The plug is the turning part of a hand valve in a reagent pump. It sends liquid from the pump to the spout or, a quarter turn on, back to the bottle. Distances run along its level axis from the crossing of the passages, positive toward the knob.
- Block: a 1:5 conical bore, 8.0 mm at 0, from 6.8 mm at −6 to 9.0 mm at +5, then straight; closed at −7.
- Passages of 2.5 mm meet it at 0 from above (pump), front (spout) and below (bottle). The rear is blank.
- O-ring 6 × 1.5 mm, centred at 6.2, sealing in the 9 mm bore.
- Spring, 6.4 mm inside and 8.2 mm outside, pushing inward at 8.2 with 20 N.
- Bush with a 6.2 mm hole, from 14.2 to 16.
- Knob with a 5.92 mm bore to 28.5, a bead at 18.5, and a flat 1.5 mm off the axis from 20.5, facing up when dispensing.
- Turning: 0.3 N·m at most. Pressure: 2.4 bar at worst.
- Dilute acids, bases, ethanol. 3,000 a year.

PCTFE resists the reagents and is stiff enough to keep a sealing cone true. The plug is turned from rod, with a finishing pass on the cone, and then cross-drilled.

The cone is 8 mm long, from 7.2 to 8.8 mm. The block's seat runs 2 mm deeper, so the spring can push the plug in as it wears.

A 2.5 mm hole goes right through, and a 2.4 mm branch meets it from one side. When dispensing, the branch faces up and the through hole leads to the spout. After a quarter turn the through hole stands upright and the branch faces the blank wall.

Pressure would lift the plug at 20 N / 63.6 mm² = 3.1 bar, above the 2.4 bar. Cone friction is about 0.2 × 20 × 4 / 0.0995 = 160 N·mm.

The O-ring's 6.5 mm groove leaves 1.25 mm for a 1.5 mm cord, a 17% squeeze. On the 6 mm stem, a 5.6 mm groove catches the knob's bead and a flat turns it.

The model, in build123d:

```python
"""Selector plug, stood on end: z runs along its level axis toward the knob, and y points up when dispensing."""

from build123d import *

WAY_D = 2.5
BRANCH_D = 2.4
PLUG_D, PLUG_TAPER, PLUG_LAND, PLUG_SHOULDER = 8, 1 / 5, 4, 8.2  # a stopcock's 1:5 cone
STEM_D, STEM_FLAT, STEM_END, FLAT_FROM, BEAD_X, STEM_SEAL_X = 6, 1.5, 28.5, 20, 18.5, 6.2
UP = (Align.CENTER, Align.CENTER, Align.MIN)
CUT = Mode.SUBTRACT
PLUG_R = (PLUG_D + PLUG_LAND * PLUG_TAPER) / 2
PLUG = [(PLUG_D - PLUG_R, -PLUG_LAND), (PLUG_R, PLUG_LAND), (PLUG_R, PLUG_SHOULDER),
        (STEM_D / 2, PLUG_SHOULDER), (STEM_D / 2, STEM_END - 0.5), (STEM_D / 2 - 0.5, STEM_END)]
PLUG_GROOVES = [(r, x - 1, x + 1) for r, x in ((3.25, STEM_SEAL_X), (STEM_D / 2 - 0.2, BEAD_X))]


def turned(*profile):
    """A solid of revolution about z."""
    with BuildPart() as p:
        with BuildSketch(Plane.XZ):
            Polygon(*profile, align=None)
        revolve(axis=Axis.Z)
    return p.part


def ring(bore, d, z0, z1):
    return turned((bore / 2, z0), (d / 2, z0), (d / 2, z1), (bore / 2, z1))


def spindle(outline, *grooves):
    with BuildPart() as p:
        add(turned((0, outline[0][1]), *outline, (0, outline[-1][1])))
        for r, z0, z1 in grooves:
            add(ring(2 * r, 50, z0, z1), mode=CUT)
    return p.part


with BuildPart() as p:
    add(spindle(PLUG, *PLUG_GROOVES))
    Cylinder(WAY_D / 2, 2 * PLUG_D, rotation=(0, 90, 0), mode=CUT)  # T-port
    Cylinder(BRANCH_D / 2, PLUG_D, rotation=(-90, 0, 0), align=UP, mode=CUT)
    with Locations((0, STEM_FLAT + STEM_D / 2, FLAT_FROM)):
        Box(STEM_D, STEM_D, STEM_END, align=UP, mode=CUT)

result = p.part
```
